Two inductive sensors tell a pump's controller when its air piston nears either end of a 27 mm stroke. This part rides on the piston and is what they detect. Heights are from the piston's axis, lengths from its rear face.

- Piston: two M3 threads in the rear face, at 26 and 33 mm. Inside 22 mm, keep clear for the nut.
- Sensors: 6.5 mm across, looking down from 54 mm, range 3 mm on magnetic steel. At the front stop one is 8.5 mm forward of the rear face; at the rear stop the other is 5.5 mm forward. Each must switch about 2 mm before its stop.
- Cylinder wall: its top is at 47 mm. A slot 14 mm wide, open to the rear, starts 0.5 mm forward of the rear face at the front stop.
- Above the wall is a tunnel 14.1 mm wide with its roof at 53.2 mm. At the front stop it is blocked 14 mm forward.
- Behind the piston, 4.5 mm is free at the rear stop.
- 300 a year.

The sensors look down on the cylinder wall, but the piston can only be reached from behind. The flag therefore climbs the rear face, leaves through the slot and turns forward over the wall.

It is a strip of stainless 430, 10 mm wide and 1.21 mm thick, laser-cut and bent twice. This grade is magnetic, so the sensors keep their full range, which they would not on a 304 strip.

The level tab at the end is 4.3 mm long. Its top is at 52.56 mm, which leaves 1.4 mm to the sensors and 0.6 mm to the tunnel's roof. Underneath, it clears the wall by 4.4 mm.

Between tab and rear face the arm slopes at 35° to the axis. Within about 3 mm of the tab it has dropped out of the sensors' range, so the short tab sets the switching point and not the whole arm.

The two 3.4 mm holes lie in the flat root, 12 mm from the nearest bend, so bending does not distort them.

The part in CadQuery (millimetres):

```python
"""Flag."""

from math import radians, tan
import cadquery as cq

FLAG_W, FLAG_T, FLAG_R, FLAG_ROOT, FLAG_KNEE = 10, 1.21, 1.3, 22, 47.5
FLAG_RISE, FLAG_RUN, FLAG_TAB = 35, 5.5, 4.7  # only the short level tab comes within the sensors' range
FLAG_Y = FLAG_KNEE + FLAG_RUN * tan(radians(FLAG_RISE))
FLAG_INSIDE = [(FLAG_ROOT, 0), (FLAG_KNEE, 0), (FLAG_Y, -FLAG_RUN), (FLAG_Y, -FLAG_RUN - FLAG_TAB)]
FLAG_OUTSIDE = [
    (FLAG_ROOT, FLAG_T),
    (FLAG_KNEE + FLAG_T * tan(radians((90 - FLAG_RISE) / 2)), FLAG_T),
    (FLAG_Y + FLAG_T, -FLAG_RUN + FLAG_T * tan(radians(FLAG_RISE / 2))),
    (FLAG_Y + FLAG_T, -FLAG_RUN - FLAG_TAB),
]
FLAG_SCREWS = [(0, 26), (0, 33)]
CLEAR = {3: 3.4, 4: 4.5, 8: 9}


flag = (
    cq.Workplane("YZ")
    .polyline(FLAG_INSIDE + FLAG_OUTSIDE[::-1])
    .close()
    .extrude(FLAG_W / 2, both=True)
)

# concentric bends, inside and outside
for bends, radius in ((FLAG_INSIDE[1:3], FLAG_R), (FLAG_OUTSIDE[1:3], FLAG_R + FLAG_T)):
    for y, z in bends:
        flag = flag.edges(cq.selectors.NearestToPointSelector((0, y, z))).fillet(radius)

screws = cq.Workplane("XY").pushPoints(FLAG_SCREWS).circle(CLEAR[3] / 2).extrude(FLAG_T)

result = flag.cut(screws)
```
